A short duplex chain, 08B-2, joins two rollers of a cable stripper. Its upper run is slack going forward but tight in reverse. This part bears on that run from below and turns with it.

It runs on a fixed journal of ductile iron, 21.92 mm in diameter, between two shoulders 34 mm apart. The chain's middle plane lies 17 mm from either shoulder. Its rollers are 8.51 mm in diameter, in rows 13.92 mm apart, with 7.8 mm between the inner plates; the plates are 11.8 mm high and the pitch is 12.7 mm. The journal is adjustable, and at worst the sprockets' teeth come within 17.5 mm of its axis.

The chain moves at 24 m/min. In reverse, at full torque, it bends by 39.4 degrees here and presses with 185 / 0.0386 x 2 sin 19.7° = 3.2 kN. Greased monthly; dusty; 500 a year.

The chain should ride on its rollers, not on its plates. I therefore turn two ribs, 32 mm in diameter and 6 mm wide, 13.92 mm apart. They stand between the plates with 0.9 mm on each side, more than the end play can use up. At this diameter the sprockets' teeth stay about 1.5 mm away.

Between and beside the ribs the body is 26 mm. With two chain pins on the ribs, the plates dip to 13.3 mm from the axis, so they just clear its 13 mm radius. 

The 22 mm bore has 0.08 mm of play for grease, and the 33 mm length leaves 1 mm between the shoulders. Pressure in the bore is 3,200 / (22 x 32) = 4.5 N/mm², so a plain bearing will do, provided that it is greased. With a closed wall the monthly grease can't get in, because the gap round the journal is only 0.04 mm at the ends. I therefore put a 3 mm hole through the wall, midway between the ribs, drilled and deburred before hardening. A pointed nozzle fills it while it faces away from the chain.

The chain's rollers touch the ribs along short lines. C45 is hardened to 50 HRC to resist them, after turning from tube. The bore is then ground.

CAD program (CadQuery, mm):

```python
"""Tension roller."""

import math
import cadquery as cq

SMALL_CHAMFER = 0.5
RELIEF_R = 1
CHAIN_ROWS = 13.92
ECCENTRIC_D = 22
TENSION_ROLLER_D = 32
TENSION_RIM_D = 26
TENSION_ROLLER_L = 33
IDLER_RIB_W = 6
GREASE_HOLE = 3  # drilled and deburred before hardening
SIDES = (-1, 1)


def tube(outside, bore, length):
    return cq.Workplane("XY").circle(outside / 2).circle(bore / 2).extrude(length)


roller = tube(TENSION_RIM_D, ECCENTRIC_D, TENSION_ROLLER_L).edges("%CIRCLE").chamfer(SMALL_CHAMFER)
for s in SIDES:
    rib = tube(TENSION_ROLLER_D, ECCENTRIC_D, IDLER_RIB_W)
    roller = roller.union(rib.translate((0, 0, (TENSION_ROLLER_L + s * CHAIN_ROWS - IDLER_RIB_W) / 2)))

rim_edges = roller.edges("%CIRCLE").filter(lambda edge: math.isclose(2 * edge.radius(), TENSION_RIM_D))
grease_hole = cq.Workplane("XZ", origin=(0, 0, TENSION_ROLLER_L / 2)).circle(GREASE_HOLE / 2).extrude(TENSION_ROLLER_D / 2)  # through one wall
result = rim_edges.sort(lambda edge: edge.Center().z)[1:-1].fillet(RELIEF_R).cut(grease_hole)
```
